Three white 5 mm LEDs light the duct at each end of a crawler, through a 20.5 mm opening in its 1.52 mm steel wall. This part holds them there, throws their light forward and keeps out dust and splashes without a window. The LEDs stand on a 24 mm round board, 1.6 mm thick, 120° apart on a 5.4 mm radius with one at the top, and are 8.6 mm high, including a foot flange 5.8 mm wide and 1 mm high. Their tips should end within 1 mm of the wall's outer face. Each has an O-ring, 5 × 1 mm. The board is held by one M2 × 5 screw at its centre, and has live solder joints 9.6 mm below it that need 3 mm of air. The part goes in from inside the box; 300 a year.

Polished aluminium reflects well and needs no plating, and the round body is quickly turned from 6061-T6.

A 20.2 mm spigot, 0.8 mm high, centres it in the opening. The 24 mm flange behind gives the adhesive a ring to hold and seal on. Three 5.1 mm holes open into 90° cups, 8.6 mm wide. On a 5.4 mm radius the LEDs stand 9.35 mm apart, so the cups are almost as large as they can be.

From behind, each hole has a seat 6.6 mm wide, which squeezes its O-ring by 20% on the LED. The body is 5.6 mm thick, and a 4 mm boss, 1 mm high, rests on the board beside the LEDs' flanges. The tips then end 0.5 mm outside the wall.

The boss is tapped M2 for the screw. Below the LEDs the back is cut away by 2.5 mm, which puts the metal straight in front of the live joints 3.5 mm from the board. But the cut ends 2.4 mm up from the joints' centres, where the metal is 1 mm from the board: joints on the board's front would have 2.6 mm, and less from the solder's rim, not the 3 mm needed. A cut high enough to clear the rim would take most or all of the 1.2 mm of metal below the lower LEDs' seats. So the board's designer is asked to put the joints on the back of the board, in the same places, on pads without holes: the metal is then 3.5 mm from their centres, with the 1.6 mm board between. The way through air leads round the board's edge, and is at least 1.6 + 3.5 = 5.1 mm long.

The model, in OpenSCAD:

```openscad
// Reflector; z = 0 is the flange's face on the inside of the wall, z points out of the box and y up.

$fn = 96;

LAMP_SPIGOT_D = 20.2;
LAMP_SPIGOT_L = 0.8;
LED_RING_R = 5.4;
CUP_D = 8.6;
LED_HOLE = 5.1;
LED_FLANGE_H = 1;
LED_ANGLE = 90;
LAMP_D = 24;
LAMP_L = 5.6;
LAMP_BOSS_D = 4;
LAMP_THREAD_L = 4.2;
LED_GROOVE_D = 6.6;
LED_GROOVE_L = 1.3;
LAMP_RELIEF_Y = -7.2;  // the cut's upper edge
LAMP_RELIEF_T = 2.5;   // and its depth: its floor is 3.5 off the board

eps = 0.01;
back = -LAMP_L - LED_FLANGE_H;

// Turned shape, from the (diameter, z) corners of its half section.
module turned(points)
    rotate_extrude()
        polygon([for (p = points) [p[0] / 2, p[1]]]);

module led_positions()
    for (i = [0:2])
        rotate([0, 0, LED_ANGLE + i * 120])
            translate([LED_RING_R, 0, 0])
                children();

// Through hole with a 90 degree cup, open at the spigot's face.
module led_hole()
    turned([
        [0, -LAMP_L - eps], [LED_HOLE, -LAMP_L - eps],
        [LED_HOLE, LAMP_SPIGOT_L - (CUP_D - LED_HOLE) / 2],
        [CUP_D, LAMP_SPIGOT_L], [CUP_D, LAMP_SPIGOT_L + eps], [0, LAMP_SPIGOT_L + eps]
    ]);

difference() {
    turned([
        [0, back], [LAMP_BOSS_D, back], [LAMP_BOSS_D, -LAMP_L], [LAMP_D, -LAMP_L], [LAMP_D, 0], [LAMP_SPIGOT_D, 0],
        [LAMP_SPIGOT_D, LAMP_SPIGOT_L], [0, LAMP_SPIGOT_L]
    ]);

    led_positions() {
        led_hole();
        translate([0, 0, -LAMP_L - eps])
            cylinder(d = LED_GROOVE_D, h = LED_GROOVE_L + eps);
    }

    translate([-LAMP_D / 2 - eps, LAMP_RELIEF_Y - LAMP_D, -LAMP_L - eps])
        cube([LAMP_D + 2 * eps, LAMP_D, LAMP_RELIEF_T + eps]);

    translate([0, 0, back - eps])
        cylinder(r = 1, h = LAMP_THREAD_L + eps);  // M2
}
```
